Paste is kneaded inside this soft tube. Air around it, at 40 kPa and never above 60 kPa, must fold it inward until the passage shuts, and it must spring open when vented.

Measure from the middle of the tube. At each end it passes through a 61 mm throat and is held on a seat 53.1 mm from the middle, facing outward. The seat reaches a radius of 36 mm and has a groove 1.2 mm deep between radii 33 and 36 mm. The next piece, with a 58 mm bore, closes to 1.15 to 1.2 mm from the seat. The throat's edge is rounded to 1.5 mm.

The surrounding muscle leaves 85.8 mm inside diameter. The ends can be pushed up to 20 mm closer. Metal at up to 60 °C touches the ends. The laboratory replaces tubes with hand tools. 30 a year.

The tube has to fold easily at 40 kPa and recover by itself, so I mould it in natural rubber on a core, with a 1.5 mm wall. The bore is 58 mm, flush with its neighbours.

Left plain, a round tube could buckle anywhere. Four grooves in the outside, each 65 mm long and 1.5 mm deep, start the folds so that it closes in four lobes. The wall stays 1.5 mm thick there, so each groove shows as a low ridge in the bore.

Each end turns out into a lip of 36 mm radius. The lip is 1.5 mm thick in a gap of 1.15 to 1.2 mm, a squeeze of 20 to 23% on the 1 mm of flat seat inside the groove. A bead 3 mm wide and 1.2 mm high drops into the seat's groove and stops the lip from being drawn out when the tube folds. There 2.7 mm of rubber has 2.35 to 2.4 mm of room, a squeeze of 11 to 13%. Together they make the seal without glue. For fitting, one lip is folded and passed through the throat.

Complete closure has to be proved on the first mouldings.

CAD program (build123d, mm):

```python
"""Inner tube."""

from build123d import *

SEGMENT = 116  # joint face to joint face, relaxed
BORE = 58
PORT_RECESS = 1.5
PLAIN_RECESS = 6
LIP_R, LIP_GAP, BEAD_W, BEAD_H = 36, 1.15, 3, 1.2  # seat of the inner tube's lip
THROAT_EDGE = 1.5
TUBE_WALL = 1.5
FOLD_L, FOLD_DEPTH = 65, 1.5  # four guide grooves start the four lobes in which the tube shuts


def section(*corners):
    """Half a turned section in the XZ plane from (r, z) or (r, z, fillet) corners."""
    with BuildSketch() as s:
        Polygon(*[c[:2] for c in corners], align=None)
        for r, z, radius in (c for c in corners if len(c) == 3):
            fillet(s.vertices().sort_by_distance((r, z, 0))[0], radius)
    return Plane.XZ * s.sketch.face()


def tube_skin(inside):
    """All that lies within the inner tube's outer or inner skin."""
    end, grow = (SEGMENT - PORT_RECESS - PLAIN_RECESS) / 2 - LIP_GAP + TUBE_WALL, TUBE_WALL * inside
    r, back = BORE / 2 + TUBE_WALL - grow, end - TUBE_WALL
    if inside:
        half = [(r, end, THROAT_EDGE + TUBE_WALL), (LIP_R - BEAD_W / 2, end), (LIP_R - BEAD_W / 2, end + 1), (0, end + 1)]
    else:
        half = [(r, back, THROAT_EDGE), (LIP_R - BEAD_W, back), (LIP_R - BEAD_W, back - BEAD_H), (LIP_R, back - BEAD_H), (LIP_R, end), (0, end)]
    with BuildPart() as p:
        revolve(section(*half, *[(c[0], -c[1], *c[2:]) for c in half[::-1]]), Axis.Z)
        with PolarLocations(0, 4, 45):
            add(fold(grow), mode=Mode.SUBTRACT)
    return p.part


def fold(grow):
    """A guide groove in the wall at +x."""
    r = FOLD_DEPTH + grow
    with BuildPart() as p:
        with BuildSketch(Plane.XZ.shift_origin((BORE / 2 + TUBE_WALL, 0, 0))):
            SlotCenterToCenter(FOLD_L - 2 * FOLD_DEPTH, 2 * r, rotation=90)
            split(bisect_by=Plane.YZ)
        revolve(axis=Axis((BORE / 2 + TUBE_WALL, 0, 0), (0, 0, 1)))
    return p.part


with BuildPart() as p:
    add(tube_skin(False))
    add(tube_skin(True), mode=Mode.SUBTRACT)

result = p.part
```
